Two of these shafts sit in the slim side of a robot's wrist, each with a bevel gear at one end and a spur gear at the other. Need: 2,400 a year.

Positions along the shaft, from the crossing point of the bevel gears' axes:
- 15.1 to 40: bevel gear, bore 15, key 5×5×20. It thrusts outward through a 1 mm shim.
- 41 to 50 and 61 to 70: ball bearings 6002 (15 × 32 × 9), inner rings turning.
- 70 to 75: loose spacer, bore 15.1.
- 75 to 92: spur gear, bore 15, key 5×5×16.

Both gears must go on and off by hand, since the bevel gear is fitted inside a closed housing. The shaft has room from 10 to 96. It carries 19 N m at peak, reversing, at up to 2,900 rpm, and runs in grease.

With a 15 mm bore in every neighbour, the only step I can use is a collar between the bearings. It is 20 mm across and 11 long, and both inner rings stop against it. The outer bearing has to pass over the spur gear's seat, which is why a loose spacer sets that gear's place and not a shoulder.

The bearing seats are ground to 15.01 so that the turning rings grip. Under the gears the shaft is 14.98, and they slide on. A circlip groove at each end, at 14.0 and 92, keeps them there.

The shaft is turned from 42CrMo4 bright bar and is 82.9 long, which leaves 1 mm to the cover at the spur end. The two keyseats are in line, for one milling setting. At 19 N m, torsion is 56 MPa if only the 12 mm core under a keyseat is counted.

The model, in CadQuery:

```python
"""Cross shaft."""

import math
import cadquery as cq

K5 = 0.01  # a turning journal stands so far over its bearing's bore
N7 = 0.02  # a turning seat, or a keyseat, is so much under size
G6 = 0.02  # a sliding journal is so much under size
CIRCLIP_D, CIRCLIP_GROOVE, CIRCLIP_SLOT = 15, 14.3, 1.1  # DIN 471 on a shaft
KEY_WIDTH, KEY_SUNK = 5, 3  # DIN 6885 A
KEY_5 = 20  # length
KEY_5_SHORT = 16
SHIM = 1

MODULE, TEETH, GEAR_WIDTH = 2.5, 18, 9  # small bevel gear
BEVEL_ADDENDUM = 0.8
SMALL_BEVEL_BACK = 41
CROSS_BEARINGS = (SMALL_BEVEL_BACK, 61)
INNER_SHAFT_D = 15
BEARING_BORE, BEARING_WIDTH = 15, 9  # 6002

EDGE = 0.5  # chamfer on every turned edge


def circlip_groove(level):
    """On a shaft, from this level up."""
    return (
        cq.Workplane("XY", origin=(0, 0, level))
        .circle(CIRCLIP_D / 2 + 1)
        .circle(CIRCLIP_GROOVE / 2)
        .extrude(CIRCLIP_SLOT)
    )


SIDE_FLOOR = -74


def keyseat(shaft_d, length, middle):
    return (
        cq.Workplane("YZ", origin=(shaft_d / 2 - KEY_SUNK, 0, middle))
        .slot2D(length - N7, KEY_WIDTH - N7, 90)
        .extrude(KEY_SUNK + 0.5)
    )


SIDE_PLANE = 1 - SIDE_FLOOR
SIDE_HUB = SIDE_PLANE + 17


def on_cone(height, share):
    """Radius and z at a height over the pitch cone (in modules), at a share of the way from the apex to the heel."""
    pitch, lift = MODULE * TEETH / 2, height * MODULE / math.sqrt(2)
    return share * (pitch + lift), share * (pitch - lift)


TOE = 1 - GEAR_WIDTH / (MODULE * TEETH / math.sqrt(2))
SMALL_TOE = math.floor(10 * on_cone(BEVEL_ADDENDUM, TOE)[1]) / 10
PAST_GEAR = 3  # a shaft's end, with the circlip's groove
BEVEL_KEY = 28
SIDE_KEY = (SIDE_PLANE + SIDE_HUB) / 2


def make_cross_shaft():
    sliding = (INNER_SHAFT_D - G6) / 2
    journal = (BEARING_BORE + K5) / 2
    shoulder = (BEARING_BORE + 5) / 2
    bottom, top = SMALL_TOE - PAST_GEAR, SIDE_HUB + PAST_GEAR
    seat, collar = CROSS_BEARINGS[0] - SHIM, CROSS_BEARINGS[0] + BEARING_WIDTH
    upper = CROSS_BEARINGS[1]

    profile = [
        (0, bottom),
        (sliding - EDGE, bottom),
        (sliding, bottom + EDGE),
        (sliding, seat),
        (journal, seat),
        (journal, collar),
        (shoulder - EDGE, collar),
        (shoulder, collar + EDGE),
        (shoulder, upper - EDGE),
        (shoulder - EDGE, upper),
        (journal, upper),
        (journal, upper + BEARING_WIDTH),
        (sliding, upper + BEARING_WIDTH),
        (sliding, top - EDGE),
        (sliding - EDGE, top),
        (0, top),
    ]
    return (
        cq.Workplane("XZ")
        .polyline(profile)
        .close()
        .revolve(360, (0, 0), (0, 1))
        .cut(circlip_groove(SMALL_TOE - CIRCLIP_SLOT))
        .cut(circlip_groove(SIDE_HUB))
        .cut(keyseat(INNER_SHAFT_D, KEY_5, BEVEL_KEY))
        .cut(keyseat(INNER_SHAFT_D, KEY_5_SHORT, SIDE_KEY))
    )


result = make_cross_shaft()
```
